Each wheel of an indoor rover sits on its gearmotor's shaft, and one bracket hangs the motor under the chassis plate. Eight brackets a year.

Datum: the gearbox's front face at x = 0, the shaft's centre at y = 0, and the plate's underside at z = 0. The wheel is toward +x.

- Shaft axis: z = -25.
- Gearbox: 36 mm across, with four M3 holes on a 28 mm circle at 45°, and a boss 20 mm across and 2 mm high.
- Chassis plate: M3 bolts at x = -16 and -38, y = ±15. The plate's edge is at x = 5.8.
- The wheel's hub starts at x = 10.5.
- The floor is at z = -75; keep 20 mm clear of it.
- Load: 51 N upward at the wheel, x = 60.

The bracket joins a level plate to an upright gearbox face, so one bend does it. I use 3 mm 5052-H32 aluminium, which bends without cracking, laser-cut and painted black.

The wheel's moment is 51 × 60 = 3.1 N m. At the 42 mm wide bend that is 3,100 / (42 × 3² / 6) = 49 MPa. Across the boss hole only 21.7 mm is left, and the full moment there would give 95 MPa. The yield strength is about 190 MPa.

The foot runs 46 mm back over the gearbox and takes all four bolts. The upright leg reaches 46 mm down, 29 mm above the floor, with its corners rounded to 15 mm.

The boss sits in a 20.3 mm hole, which centres the motor. The gearbox's screw holes are laser-cut with it, so the bend's tolerance does not shift them against it.

The model, in build123d:

```python
"""Motor bracket. x = 0 is the gearbox's face, y = 0 its centre, z = 0 the base's underside."""

import math
from build123d import *

def sin(degrees):
    return math.sin(math.radians(degrees))


def cos(degrees):
    return math.cos(math.radians(degrees))


def polar(radius, angle):
    return radius * cos(angle), radius * sin(angle)


def corners(x_pitch, y_pitch, centre=(0, 0)):
    return [(centre[0] + i * x_pitch / 2, centre[1] + k * y_pitch / 2) for i in (-1, 1) for k in (-1, 1)]


CLEAR = {2.5: 2.9, 3: 3.4, 4: 4.5}  # clearance hole by screw
BASE_Z = 75
WHEEL_D = 100
AXLE_Z = WHEEL_D / 2
BOSS_HOLE = 20.3
FACE_HOLES = [polar(14, 45 + 90 * k) for k in range(4)]
BRACKET_T, BRACKET_W, BRACKET_L, BRACKET_BEND, BRACKET_CORNER, BRACKET_TAIL = 3, 42, 46, 3, 15, 3
BRACKET_DROP = BASE_Z - AXLE_Z
BRACKET_FACE = Plane((0, 0, -BRACKET_DROP), x_dir=(0, 0, 1), z_dir=(1, 0, 0))  # on the shaft, as the bracket is drawn
BRACKET_HOLES = corners(22, 30, (-27, 0))


def angle_section(first_leg, second_leg, thickness, bend):
    """An angle with its outer corner at the origin and its legs along +x and +y."""
    with BuildSketch() as section:
        Polygon((0, 0), (first_leg, 0), (first_leg, thickness), (thickness, thickness), (thickness, second_leg), (0, second_leg), align=None)
        fillet(section.vertices().sort_by_distance((thickness, thickness, 0))[0], bend)
        fillet(section.vertices().sort_by_distance((0, 0, 0))[0], bend + thickness)
    return section.sketch


section = angle_section(BRACKET_L + BRACKET_T, BRACKET_DROP + BRACKET_W / 2, BRACKET_T, BRACKET_BEND)
with BuildPart() as bracket:
    extrude(Plane((BRACKET_T, 0, 0), x_dir=(-1, 0, 0), z_dir=(0, -1, 0)) * section, BRACKET_W / 2, both=True)
    fillet(bracket.edges().filter_by(Axis.X).group_by(Axis.Z)[0], BRACKET_CORNER)
    fillet(bracket.edges().filter_by(Axis.Z).group_by(Axis.X)[0], BRACKET_TAIL)
    with Locations(*BRACKET_HOLES):
        Hole(CLEAR[3] / 2, 2 * BRACKET_T)
    with BuildSketch(BRACKET_FACE):
        with Locations(*FACE_HOLES):
            Circle(CLEAR[3] / 2)
        Circle(BOSS_HOLE / 2)
    extrude(amount=BRACKET_T, mode=Mode.SUBTRACT)

result = bracket.part
```
